- Closes the top of a robot's base and gives the column's covers a foot to stand on.
- Datum: centre plane x = 0, widest line of the base y = 0, floor z = 0.
- Skirt below: its top edge is at z = 140 at y = 0, and falls straight towards 133 at y = -270 and 124.5 at y = 210. Egg-shaped outline: half width 170, 252 behind, 187 ahead. The edge is thin and needs guiding.
- Column covers stand at z = 164 on an area 218 x 99 mm round (0, 20). Tongues 1.6 mm thick drop 4 mm lower at x = ±83, within 26 mm of y = 20. A lidar window runs through the column from front to rear and leaves the deck in view up to 52 mm either side of x = 0.
- Bridge plate at z = 141: M3 threads at (±80, -13) and (±80, 53).
- Passing through: uprights 16 x 40 mm at (±82, 20), up to z = 771, and a pedestal at (0, 20), 70 mm square at its top (z = 203) and 71.5 mm at the deck.
- Fitted from above after the uprights. Stay below z = 180.
- Hand pressure, wiping; 2,000 a year.

The deck has to join an egg-shaped base to a nearly rectangular column. A single moulding does that without a seam to clean. PC-ABS at 2.5 mm takes hands and knocks, and the flared shape stiffens it.

The uprights are already standing, so the piece drops over them through closed openings of 19 x 42 mm, 1 mm clear at each end and 1.5 mm at each side. Narrow slots run on from these for the column's tongues. The pedestal's opening is 72.4 mm square, 0.5 mm clear at each side.

Four wells reach down to the bridge plate and take the M3 screws. They lie within the column's foot and outside its lidar window, so no screw shows once the covers are on. The sprue goes on the same hidden area, 60 mm from the centre plane.

The skirt's edge would wander if left free. Six short ribs reach down inside it, one at the tail (5.5 mm), one at the nose (7 mm) and two on each side (4.8 mm the rear one, 4.4 mm the front one), and keep it from moving in. Only its own stiffness keeps it from bowing out, so the first mouldings must be checked for a step there. A 0.2 mm seam remains. The mould opens straight up.

The part in build123d (millimetres):

```python
"""Deck."""

import math
from collections import namedtuple
from functools import cache
from build123d import *

WALL = 2.5  # moulded shells
DRAFT = 2.0  # at the parting of half shells
SEAM = 0.2
OVERRUN = 3  # a half body reaches this far past its parting
SIDES = (-1, 1)
Row = namedtuple("Row", "z half mid rear front n_rear n_front egg rise sag droop", defaults=(0, 0, 0, 0))
BASE_HALF, TAIL, NOSE = 175, 255, 195
SKIRT_TOP, SKIRT_TOP_TAIL, SKIRT_TOP_NOSE, SEAM_PAST = 140, 133, 124.5, 15  # the seam's heights amidships, and SEAM_PAST beyond tail and nose
EGG = ((1, 0), (1, 0.12), (0.66, 0.74), (0.3, 1), (0, 1))
SKIRT = (
    Row(15.5, 148, 0, 231, 170, 2.5, 2.7, 0.15, 7),
    Row(17.5, 159, 0, 241, 180, 2.5, 2.7, 0.15, 7),
    Row(22, 168, 0, 248.5, 188, 2.5, 2.7, 0.15, 6.5),
    Row(33, 173, 0, 253, 193, 2.5, 2.7, 0.15, 5.5),
    Row(55, 174.5, 0, TAIL, NOSE, 2.5, 2.7, 0.2, 3),
    Row(80, BASE_HALF, 0, TAIL, NOSE, 2.5, 2.7, 0.33, 1),
    Row(112, 173.5, 0, 254, 191.5, 2.5, 2.7, 0.54, -0.5),
    Row(140, 170, 0, 252, 185, 2.5, 2.7, 0.83, -1.5),
    Row(154, 167.5, 0, 250.5, 181.5, 2.5, 2.7, 0.98, -1.5),
)
COLUMN_Y, SILL = 20, 164
DECK = (
    Row(112, 173.5, 0, 254, 191, 2.5, 2.65, 0.6),
    Row(137, 170, 0, 252, 187, 2.5, 2.6, 0.87, -1.5, 0, 3.5),
    Row(143, 168.5, 0, 251, 184, 2.5, 2.5, 0.92, -1.5, 3, 4.7),
    Row(147.5, 165, 0, 247, 178, 2.5, 2.4, 0.93, -1.5, 3.2, 5),
    Row(149.5, 156, 1, 233, 164, 2.5, 2.3, 0.9, -1.5, 3.3, 5),
    Row(153, 134, 9, 157, 114, 2.8, 2.6, 0.6, -1.5, 3.2, 4.7),
    Row(158, 119, 17, 85, 70, 3.4, 3.4, 0.2, -1.5, 1.9, 3),
    Row(SILL, 109.5, COLUMN_Y, 50, 50, 4, 4),
)
DECK_LIP = 5  # from the seam heights SKIRT_TOP, SKIRT_TOP_TAIL and SKIRT_TOP_NOSE down to the ribs' feet
PEDESTAL_W = 70
PEDESTAL_R = 16
WELL_D = 10
WELL_BORE = 6.6
WELL_FLOOR = 2
CLEAR = {2: 2.4, 2.5: 2.9, 3: 3.4, 4: 4.5, 5: 5.5}
WELL_PLAY = 0.4  # more in a well's hole, to set a shell by


def both(*points):
    """Each point and its mirror image across the robot."""
    return [(s * p[0], *p[1:]) for p in points for s in SIDES]


def corners(dx, dy, x=0, y=0):
    return [(x + i * dx, y + j * dy) for i in SIDES for j in SIDES]


BRIDGE_TOP = 141
DECK_SCREWS = corners(80, 33, 0, COLUMN_Y)
UPRIGHT_IN = 74
UPRIGHT_OUT = 90
UPRIGHT_HALF = 20
TONGUE_X = 83
TONGUE_REACH = 26


def tan(degrees):
    return math.tan(math.radians(degrees))


def middle(poles):
    """The middle of the curve with these five poles."""
    return (poles[0] + poles[4] + (poles[1] + poles[3]) * 4 + poles[2] * 6) / 16


def quarter(row, side, lean, past):
    """Five poles of a row's right rear (-1) or right front (1) quarter, from its widest line to its end."""
    depth, n, egg, rise = (row.front, row.n_front, 0, row.rise - row.droop) if side > 0 else (row.rear, row.n_rear, row.egg, row.rise)
    corner = 2 ** (-1 / n)
    handle = 2.1 * corner - 1.07
    shoulder = (16 * corner - 5 - 4 * handle) / 6
    shares = [(u + (eu - u) * egg, r + (er - r) * egg) for (u, r), (eu, er) in zip(((1, 0), (1, handle), (shoulder, shoulder), (handle, 1), (0, 1)), EGG)]
    squares = (1, 1, (16 * middle([u for u, _ in shares]) ** 2 - 5) / 6, 0, 0)
    along = [r * (depth + past) - past for _, r in shares]
    return [Vector(u * (row.half - lean * d), row.mid + side * d, row.z + rise * d / 100 + row.sag * q * (row.half / 100) ** 2) for (u, _), d, q in zip(shares, along, squares)]


def slopes(net, spans):
    """How each pole runs on from row to row, so that the skin never overshoots a row."""
    rates = [[(q - p) / h for p, q in zip(a, b)] for a, b, h in zip(net, net[1:], spans)]
    between = [[Vector(*(2 * u * v / (u + v) if u * v > 1e-12 else 0 for u, v in zip(p, q))) for p, q in zip(a, b)] for a, b in zip(rates, rates[1:])]
    return [rates[0], *between, rates[-1]]


def inward(poles, climb, inset):
    """The poles of a quarter, moved square to the skin."""
    across = (Vector(0, (poles[1] - poles[0]).Y), poles[4] - poles[0] + (poles[3] - poles[1]) * 2, poles[4] - poles[3])
    first, mid, last = (t.cross(c).normalized() * inset for t, c in zip(across, (climb[0], middle(climb), climb[4])))
    first = Vector(first.X, 0, first.Z)
    moves = [first, first + Vector(0, last.Y * (poles[1] - poles[0]).Y / (poles[4] - poles[0]).Y), Vector(), last + Vector(first.X * poles[3].X / poles[0].X, 0), last]
    moves[2] = (mid - middle(moves)) * (16 / 6)
    return [p + m for p, m in zip(poles, moves)]


def bands(rows, inset, side, lean, past):
    """The pole grids of a quarter's skin, one between each two rows."""
    spans = [math.hypot(b.z - a.z, (b.half - a.half) / 2 + (b.rear - a.rear + b.front - a.front) / 4) for a, b in zip(rows, rows[1:])]
    net = [quarter(row, side, lean, past) for row in rows]
    if inset:
        net = [inward(poles, climb, -side * inset) for poles, climb in zip(net, slopes(net, spans))]
        for k in (0, -1):  # the end rows stay flat
            net[k] = [Vector(p.X, p.Y, net[k][0].Z + rows[k].rise * abs(p.Y - net[k][0].Y) / 100) for p in net[k]]
    climb = slopes(net, spans)
    return [[net[k], [p + c * (h / 3) for p, c in zip(net[k], climb[k])], [p - c * (h / 3) for p, c in zip(net[k + 1], climb[k + 1])], net[k + 1]] for k, h in enumerate(spans)]


@cache
def body(rows, inset=0.0, side=0):
    """A smooth solid through the rows, inset from their skin: whole, or its rear or front half with draft from the parting."""
    grids = bands(rows, inset, side, tan(DRAFT), OVERRUN) if side else bands(rows, inset, -1, 0, 0) + bands(rows, inset, 1, 0, 0)
    grids += [[[Vector(-p.X, p.Y, p.Z) for p in line] for line in grid] for grid in grids]
    each = len(rows) - 1
    rims = [[grid[0] for grid in grids[::each]], [grid[3] for grid in grids[each - 1::each]]]
    flats = [[Edge.make_bezier(*poles) for poles in rim] for rim in rims]
    if side:
        chords = [Edge.make_line(rim[0][0], rim[1][0]) for rim in rims]
        flats = [flats[0] + chords[:1], flats[1] + chords[1:], chords + [Edge.make_bezier(*(line[0] for line in grid)) for grid in grids]]
    return Solid(Shell([*map(Face.make_bezier_surface, grids), *(Face(Wire(edges)) for edges in flats)]))


X = Vector(1, 0, 0)
Z = Vector(0, 0, 1)
CUT, KEEP = Mode.SUBTRACT, Mode.INTERSECT


def spot(u, v, across, at):
    """A point of a sketch that lies across an axis: (y, z) across X, (x, z) across Y, (x, y) across Z."""
    return Vector(at, u, v) if across.X else Vector(u, at, v) if across.Y else Vector(u, v, at)


def sketch(points, across=Z, at=0.0):
    """A closed outline; a third number rounds that corner."""
    runs = []
    for k, point in enumerate(points):
        before, here, after = (spot(*p[:2], across, at) for p in (points[k - 1], point, points[(k + 1) % len(points)]))
        if len(point) > 2 and point[2]:
            a, b = (before - here).normalized(), (after - here).normalized()
            half = math.acos(a.dot(b)) / 2
            runs.append((here + a * (point[2] / math.tan(half)), here + (a + b).normalized() * (point[2] / math.sin(half) - point[2]), here + b * (point[2] / math.tan(half))))
        else:
            runs.append((here,))
    edges = []
    for k, run in enumerate(runs):
        edges += [Edge.make_line(runs[k - 1][-1], run[0]), *([Edge.make_three_point_arc(*run)] if len(run) > 1 else [])]
    return Face(Wire(edges))


def rect(u0, u1, v0, v1, r=0.0, grow=0.0):
    r = r and r + grow
    return [(u0 - grow, v0 - grow, r), (u1 + grow, v0 - grow, r), (u1 + grow, v1 + grow, r), (u0 - grow, v1 + grow, r)]


def about(u, v, half_u, half_v, r=0.0, grow=0.0):
    return rect(u - half_u, u + half_u, v - half_v, v + half_v, r, grow)


def drafted(outline, across, start, end, degrees):
    """The two sketches of a drafted block; outline(grow) gives its points."""
    return [sketch(outline(0), across, start), sketch(outline(abs(end - start) * tan(degrees)), across, end)]


def peg(start, way, length, d, degrees=0.6):
    """A round boss or hole that widens (or, at a negative angle, narrows) along its way."""
    return Solid.make_cone(d / 2, d / 2 + length * tan(degrees), length, Plane(Vector(start), z_dir=way))


def well_hollows(seats, way, length, size=3, bore=WELL_BORE):
    """The room for the head and the shank of a screw that is sunk in a well."""
    return [peg(Vector(p) + way * WELL_FLOOR, way, length, bore) for p in seats] + [Solid.make_cylinder((CLEAR[size] + WELL_PLAY) / 2, WELL_FLOOR + 1, Plane(Vector(p) - way, z_dir=way)) for p in seats]


def seam_side(low, gap):
    """The side view of all that lies between the seam of skirt and deck and the height low."""
    rear, front = -TAIL - SEAM_PAST, NOSE + SEAM_PAST
    return sketch([(rear, low), (front, low), (front, SKIRT_TOP_NOSE + gap), (0, SKIRT_TOP + gap), (rear, SKIRT_TOP_TAIL + gap)], X, -200)


seats = [(x, y, BRIDGE_TOP) for x, y in DECK_SCREWS]
rim = SKIRT[-2]
tabs = [(0, WALL + 6.5 - rim.rear, 0.7, 6, SKIRT_TOP_TAIL), (0, rim.front - WALL - 3.8, 0.7, 6, SKIRT_TOP_NOSE)] + [(x, y, 4, 0.7, SKIRT_TOP) for x, y in both((rim.half - WALL - 5.5, -8), (rim.half - WALL - 4.8, 8))]
with BuildPart() as ribs:  # they reach into the skirt and keep its edge from moving in
    for x, y, half_x, half_y, z in tabs:
        loft(drafted(lambda g: about(x, y, half_x, half_y, 0, g), Z, z - DECK_LIP, SILL, 0.6), ruled=True)
    add(body(DECK, WALL / 2), mode=KEEP)
with BuildPart() as room:
    add(body(DECK, WALL))
    add([peg(p, Z, 30, WELL_D) for p in seats], mode=CUT)
with BuildPart() as piece:
    add(body(DECK))
    extrude(seam_side(200, SEAM), 400, dir=X, mode=KEEP)
    add(room.part, mode=CUT)
    add(ribs.part)
    add(well_hollows(seats, Z, 30), mode=CUT)
    extrude(sketch(about(0, COLUMN_Y, PEDESTAL_W / 2, PEDESTAL_W / 2, PEDESTAL_R, 1.2), Z, SILL - 6), 10, dir=Z, mode=CUT)
    extrude([sketch(about(s * (UPRIGHT_IN + UPRIGHT_OUT) / 2, COLUMN_Y, 9.5, UPRIGHT_HALF + 1, 1.5), Z, SILL - 6) for s in SIDES], 10, dir=Z, mode=CUT)
    extrude([sketch(about(s * TONGUE_X, COLUMN_Y, 1.3, TONGUE_REACH), Z, SILL - 6) for s in SIDES], 10, dir=Z, mode=CUT)

result = piece.part
```
